Spent slurry and rinse water, pH 2 to 11 at 20 to 50 °C and up to 10 L/min, run by gravity out of a wafer polisher through this last length of drain, of which 30 a year are made. Take as datum the corner of a 50 mm compression elbow whose outlet falls 18° to the horizontal: its socket reaches from 25 to 57 mm along that outlet, and the cabinet's outer face stands 200 mm to the side, with a 58 mm hole round the pipe. At least 80 mm must be left outside for the site's 50 mm coupling, and a fitter must be able to draw the pipe straight out through the hole once the elbow's nut is slack.

Polypropylene pipe of 50 mm withstands the slurry and fits both the elbow and the site's coupling as bought, so it is only sawn to length.

Along the slope the cabinet's face lies 200 / cos 18° = 210 mm from the corner. The pipe starts at the socket's floor, 25 mm out, and ends at 305 mm. That makes 280 mm, with 95 mm outside.

It has no collar or bead. Cut by the upright wall, the sloping pipe is 50 / cos 18° = 52.6 mm high, so it passes the 58 mm hole and can be drawn out from the side.

The 3 mm wall leaves a 44 mm bore. Running full, 10 L/min would move at only 0.11 m/s through its 1,520 mm², so the drain has ample room to run partly filled.

CAD program (OpenSCAD, mm):

```openscad
// Drain pipe.

$fn = 96;

WIDTH = 1200;
SIDE = WIDTH / 2;
DRAIN_X = 400;
DRAIN_D = 50;
DRAIN_WALL = 3;
DRAIN_FALL = 18;
DRAIN_OUT = 95;
DRAIN_SOCKET = 25;
DRAIN_RUN = (SIDE - DRAIN_X) / cos(DRAIN_FALL);

// A tube along z; span is [from, to].
module sleeve(outside, bore, span) {
    translate([0, 0, span[0]])
        linear_extrude(height = span[1] - span[0])
            difference() {
                circle(d = outside);
                circle(d = bore);
            }
}

sleeve(DRAIN_D, DRAIN_D - 2 * DRAIN_WALL, [DRAIN_SOCKET, round(DRAIN_RUN + DRAIN_OUT)]);
```
